A folding drone arm is locked open by a removable 7.95 mm steel pin. Please design the sleeve in the arm through which the pin passes.

The arm is a tube 60 mm high with 1.5 mm walls and a 16 mm hole through top and bottom. It lies between two decks 62 mm apart, which hold the pin's ends. Measure heights from the tube's underside.

The pin mustn't touch the sleeve in flight. Two nitrile O-rings, 8 x 2 mm, carry it, one near each end, at about 16 % squeeze and 270 N/mm each. They let the arm sway more slowly than its rotors turn. The pin sits 80 mm from the pivot and the rotors 370 mm, so a 50 N shove at a motor gives 230 N here. The sleeve also limits the arm's vertical play to about 0.5 mm. We need 120 yearly, for outdoor use.

The decks rub on this part and the pin slides through it by hand, so it is turned from acetal, which needs no grease.

It is 61.5 mm long, which leaves 0.5 mm between the decks whatever the tube's exact height. A 19 mm flange, 1 mm thick, stops it against the tube's underside. The seats are 16.05 mm for a light press. Between them the body is waisted to 13 mm, so only the two end lands bind in the tube's holes as it is pressed in.

The O-ring grooves are 11.3 mm in diameter and 2.7 mm wide, 4 mm from each end and close to the tube's walls. Round a 7.95 mm pin they leave 1.68 mm for a 2 mm cord, which is 16 % squeeze. The bore is 8.8 mm, 0.42 mm clear all round. A 230 N shove on 540 N/mm moves the pin about that far, so the bore then acts as the stop.

The model, in FreeCAD:

```python
"""Lock sleeve, with z = 0 under its flange, 1 below the tube's underside. The arm's tube has large holes in its sides too, and can't be made to sway faster than the rotors turn (34 to 45 a second in a hover), so the arm is hung to sway slower:
its O-rings, 270 N/mm each, put that at about 20 Hz, damp it as the rotors run up, and leave the pin no play to hammer in."""

import FreeCAD as App
import Part
from FreeCAD import Vector

LEAD_IN = 0.4
BODY_GAP = 62
SLEEVE_D, SLEEVE_PRESS, SLEEVE_FLANGE, SLEEVE_LONG = 16, 0.05, (19, 1), BODY_GAP - 0.5  # its length, not the tube's height, sets the arm's float
SLEEVE_WAIST, SLEEVE_LAND, SLEEVE_TAPER = 13, 7, 4
LOCK_BORE = 8.8
CUSHION_GROOVE = (11.3, 2.7)
CUSHION_AT = 4


def turned(profile):
    """A body of revolution from (radius, length) corners, about Z."""
    points = [Vector(x, 0, z) for x, z in profile]
    half = Part.Face(Part.makePolygon(points + points[:1]))
    return half.revolve(Vector(0, 0, 0), Vector(0, 0, 1), 360)


SLEEVE_SEAT = (SLEEVE_D + SLEEVE_PRESS) / 2
SLEEVE_PROFILE = [(SLEEVE_SEAT - LEAD_IN, SLEEVE_LONG), (SLEEVE_SEAT, SLEEVE_LONG - LEAD_IN), (SLEEVE_SEAT, SLEEVE_FLANGE[1]), (SLEEVE_FLANGE[0] / 2, SLEEVE_FLANGE[1])]
WAIST_PROFILE = [(SLEEVE_SEAT, SLEEVE_LONG - SLEEVE_LAND), (SLEEVE_WAIST / 2, SLEEVE_LONG - SLEEVE_LAND - SLEEVE_TAPER), (SLEEVE_WAIST / 2, SLEEVE_LAND + SLEEVE_TAPER),
                 (SLEEVE_SEAT, SLEEVE_LAND)]
CUSHIONS_Z = (CUSHION_AT, SLEEVE_LONG - CUSHION_AT)
bore = LOCK_BORE
grooves = CUSHIONS_Z

r, (groove, wide) = bore / 2, CUSHION_GROOVE
part = turned([*SLEEVE_PROFILE[:2], *WAIST_PROFILE, *SLEEVE_PROFILE[2:], (SLEEVE_FLANGE[0] / 2, 0), (r + LEAD_IN, 0), (r, LEAD_IN), (r, SLEEVE_LONG - LEAD_IN),
               (r + LEAD_IN, SLEEVE_LONG)])
for z in grooves:
    part = part.cut(Part.makeCylinder(groove / 2, wide, Vector(0, 0, z - wide / 2)))

result = part
Part.show(result)
```
